This is the handle of a bathroom door's lockset, 400,000 a year, pointing away from the door's edge; it takes 20 N m of turning and a 300 N pull 50 mm from its axis, and must be 100 to 130 mm long, leave 45 mm of finger room and stand at most 80 mm off the door. Measured outward from the door's face, it slides over a 17.8 mm steel tube with a 1.2 mm wall, which ends at 57.7 mm and has 31° slots above and below the axis, open from there down to 46 mm; its neck sits in a 22.9 mm bearing with a thrust face at 16.85 mm and passes a 23.9 mm hole in a cover topped at 29 mm. A sprung catch, 5 mm wide at 22.75 to 24.25 mm, reaches 10.4 mm from the axis opposite the grip, and pressed in 1.5 mm its tail reaches 10.2 mm on the grip's side; a 13.6 mm button with a 15 mm rim, fronted at 59.4 mm, must be retained.

The handle needs a smooth, bright outside and a detailed inside, so I die cast it in zinc, polish it and chrome it. The face stands 62.5 mm off the door and the length is 115 mm. The blade thins from about 6 mm at the shank to 3.4 mm at the tip, where it curves toward the door and leaves about 53 mm of finger room. Where it leaves the shank, 300 N x 34.5 mm on about 88 mm³ gives 118 MPa.

The cored bore tapers 0.6° and fits the tube's end with 0.06 mm a side. Two ribs enter the slots by 10.2 mm. At 20 N m each carries 1.2 kN, about 100 MPa on average; their draft concentrates this near the root.

A cone at the mouth, 21.4 mm wide, presses the catch in as the lever goes on. The catch then springs into a 5.6 mm window, which needs a slide in the die. A groove opposite gives its tail room. A 3 mm lip in the face holds the button's rim.

The part in FreeCAD (millimetres):

```python
"""Lever."""

import FreeCAD as App
import Part
from FreeCAD import Vector
from math import atan2, cos, degrees, radians, sin, sqrt, tan

PLAY, FIT, DRAFT, LONG_DRAFT = 0.15, 0.06, 1, 0.6  # play on each side of what slides or turns, and of what carries a lever
ROSE_H = 29
LEVER_L, LEVER_H, LEVER_EDGE, SHANK_R, TIP_HALF, LOBE = 103, 62.5, 0.6, 11.9, 7.1, 15.5
CURVE_FROM, CURVE_R, CROWN_R, BLADE_T, LOBE_Z = 72, 78, 21, (7, 4.8), ROSE_H + 0.5
BUTTON_R = 6.8
BUTTON_GAP = 0.25
NECK_R, NECK_Z, MOUTH_R, MOUTH_L, LIP_Z, RIB_Z = 11.5, 17, 10.7, 3.5, 59.5, 47
HUB_BORE = 18
SPINDLE_PLAY = 0.1  # on each side, between the steel tube and the 18 mm bore in which it turns: the tube is not ground
SPINDLE_R, SPINDLE_T, SPINDLE_END, KEY_HALF = HUB_BORE / 2 - SPINDLE_PLAY, 1.2, 57.7, 15.5
CATCH_Z = 22.75
CATCH_T = 1.5
CATCH_HALF = 4.8
CATCH_TRAVEL = 1.5
NOSE_HALF = 2.5
TAIL_X = -8.7
SPINDLE_BORE = SPINDLE_R - SPINDLE_T
BUTTON_RIM_R = 7.5
Z_AXIS = Vector(0, 0, 1)


def polar(r, angle):
    return r * cos(radians(angle)), r * sin(radians(angle))


def slope(height, angle=DRAFT):
    return height * tan(radians(angle))


def turned(corners):
    """A body of revolution from corners (r, z)."""
    points = [Vector(r, 0, z) for r, z in corners]
    return Part.Face(Part.makePolygon(points + points[:1])).revolve(Vector(), Z_AXIS, 360)


def pin(r, z0, z1, taper=0):
    """A round boss or core from z0 to z1, narrowing by the draft angle."""
    return turned([(0, z0), (r, z0), (r - slope(abs(z1 - z0), taper), z1), (0, z1)])


def lever_front():
    """All that lies before the lever's face, which curves toward the door at its tip."""
    (mx, mz), (ex, ez) = polar(CURVE_R, 112.5), polar(CURVE_R, 135)
    centre_z = LEVER_H - CURVE_R
    start = Vector(-CURVE_FROM, -40, LEVER_H)
    end = Vector(ex - CURVE_FROM, -40, ez + centre_z)
    curve = Part.Arc(start, Vector(mx - CURVE_FROM, -40, mz + centre_z), end).toShape()
    rest = Part.makePolygon(
        [end, Vector(ex - CURVE_FROM, -40, 100), Vector(40, -40, 100), Vector(40, -40, LEVER_H), start]
    )
    return Part.Face(Part.Wire([curve, rest])).extrude(Vector(0, 80, 0))


def lever_bore():  # centres on the spindle's end; the cone at its mouth presses the catch in, and the rim round it stops on the bushing
    wall = [(SPINDLE_R + FIT + slope(SPINDLE_END - z, LONG_DRAFT), z) for z in (NECK_Z + MOUTH_L, LIP_Z)]
    return turned([(0, NECK_Z), (MOUTH_R, NECK_Z), *wall, (0, LIP_Z)])


def lever_plan(length, corner, depth=0):
    """The lever's tapering outline, from the round of the shank to the given length, drawn in by the draft at a depth."""
    lean = degrees(atan2(SHANK_R - TIP_HALF, LEVER_L))
    inset = slope(depth, LONG_DRAFT)
    z = LEVER_H + 1 - depth
    x, y = polar(SHANK_R - inset, 90 + lean)
    # centre of the rounded corner, and the arc's start and middle
    cx = corner - length
    cy = (SHANK_R - corner + cx * sin(radians(lean))) / cos(radians(lean))
    sx, sy = polar(corner - inset, 90 + lean)
    mx, my = polar(corner - inset, 135 + lean / 2)
    end = inset - length

    def arc(*points):
        return Part.Arc(*[Vector(px, py, z) for px, py in points]).toShape()

    def line(*points):
        return Part.makeLine(*[Vector(px, py, z) for px, py in points])

    return [
        arc((x, -y), (SHANK_R - inset, 0), (x, y)),
        line((x, y), (cx + sx, cy + sy)),
        arc((cx + sx, cy + sy), (cx + mx, cy + my), (end, cy)),
        line((end, cy), (end, -cy)),
        arc((end, -cy), (cx + mx, -cy - my), (cx + sx, -cy - sy)),
        line((cx + sx, -cy - sy), (x, -y)),
    ]


def lever_body(length, corner, depth):
    """The lever's outline, carried down to a depth and narrowing by the draft angle."""
    top, bottom = lever_plan(length, corner), lever_plan(length, corner, depth)
    faces = [Part.Face(Part.Wire(top)), Part.Face(Part.Wire(bottom))]
    for upper, lower in zip(top, bottom):
        a, b = upper.valueAt(upper.FirstParameter), upper.valueAt(upper.LastParameter)
        c, d = lower.valueAt(lower.FirstParameter), lower.valueAt(lower.LastParameter)
        if isinstance(upper.Curve, Part.Circle):
            angle = degrees(upper.LastParameter - upper.FirstParameter)
            faces.append(Part.makeLine(a, c).revolve(upper.Curve.Center, Z_AXIS, angle))
        else:
            faces.append(Part.Face(Part.makePolygon([a, b, d, c, a])))
    return Part.makeSolid(Part.Shell(faces))


def faces_front(face):
    u0, u1, v0, v1 = face.ParameterRange
    return face.normalAt((u0 + u1) / 2, (v0 + v1) / 2).z > 0.9


# the blade's back is crowned
run = Vector(15, 0, LEVER_H - BLADE_T[0]), Vector(-CURVE_FROM, 0, LEVER_H - BLADE_T[1])
up = (run[1] - run[0]).cross(Vector(0, -1, 0)).normalize()
chord = Vector(-36, 0, -7)
bend_r = chord.Length**2 / (-2 * chord.dot(up))
bend_centre = run[1] - up * bend_r
bend_middle = bend_centre + (run[1] + chord * 0.5 - bend_centre).normalize() * bend_r
spine = Part.Wire([Part.makeLine(*run), Part.Arc(run[1], bend_middle, run[1] + chord).toShape()])
crown_edge = CROWN_R - sqrt(CROWN_R**2 - 15**2)
left, right = Vector(0, -15, 0) + run[0], Vector(0, 15, 0) + run[0]
crown = Part.Arc(left + up * crown_edge, run[0], right + up * crown_edge).toShape()
below = Part.makePolygon(
    [
        right + up * crown_edge,
        right + up * (-4 - CROWN_R / 2),
        left + up * (-4 - CROWN_R / 2),
        left + up * crown_edge,
    ]
)
behind = spine.makePipeShell([Part.Wire([crown, below])], True, False)

# its lobe slopes down to the rose
shank = lever_body(LOBE, 4, LEVER_H + 1 - (ROSE_H + 0.3)).common(
    turned([(0, LOBE_Z), (NECK_R - 0.2, LOBE_Z), (20, LOBE_Z + 11), (20, 70), (0, 70)])
)

# the blade starts inside the shank, which alone forms the round end
blade = lever_body(LEVER_L, 1.5, 14).cut(behind).cut(Part.makeBox(20, 40, 20, Vector(-5, -20, 45)))
lever = blade.fuse(shank).cut(lever_front()).removeSplitter()

# round the rim of the front, but not the line where its flat runs into its curve
rim = [
    edge
    for face in lever.Faces
    if faces_front(face)
    for edge in face.Edges
    if abs(edge.CenterOfMass.x + CURVE_FROM) > 0.01
]
lever = lever.makeFillet(LEVER_EDGE, rim)

lever = lever.fuse(pin(NECK_R, ROSE_H + 1, NECK_Z, LONG_DRAFT)).cut(lever_bore())

# tapered ribs fill the spindle's slots and turn it
rib_end = RIB_Z + 0.5
rib_in, rib_out, rib_slope = BUTTON_RIM_R + PLAY, NECK_R - 0.7, slope(LIP_Z - rib_end)
rib_half = KEY_HALF - 0.2
wedge = [Vector(0, 0, LIP_Z)] + [Vector(*polar(20, angle), LIP_Z) for angle in (90 - rib_half, 90 + rib_half)]
# leaning the wedge outward draws both its flanks in by the draft
rib = (
    Part.Face(Part.makePolygon(wedge + wedge[:1]))
    .extrude(Vector(0, rib_slope / sin(radians(rib_half)), rib_end - LIP_Z))
    .common(
        turned([(rib_in, LIP_Z), (rib_out, LIP_Z), (rib_out - rib_slope, rib_end), (rib_in + rib_slope, rib_end)])
    )
)
lever = lever.fuse(rib).fuse(rib.rotated(Vector(), Z_AXIS, 180))

lever = lever.cut(pin(BUTTON_R + BUTTON_GAP, LIP_Z, LEVER_H, DRAFT))

window_w = 2 * NOSE_HALF + 4 * PLAY
window = Part.makeBox(
    SHANK_R - SPINDLE_BORE, window_w, CATCH_T + 5 * PLAY, Vector(SPINDLE_BORE, -window_w / 2, CATCH_Z - PLAY)
)
lever = lever.cut(window)

# a shallow groove for the tail of the pressed catch
groove = pin(CATCH_HALF + PLAY, NECK_Z, CATCH_Z + 2 * CATCH_T, LONG_DRAFT)
groove.translate(Vector(TAIL_X + CATCH_HALF - CATCH_TRAVEL, 0, 0))
lever = lever.cut(groove)

result = lever.removeSplitter()
Part.show(result)
```
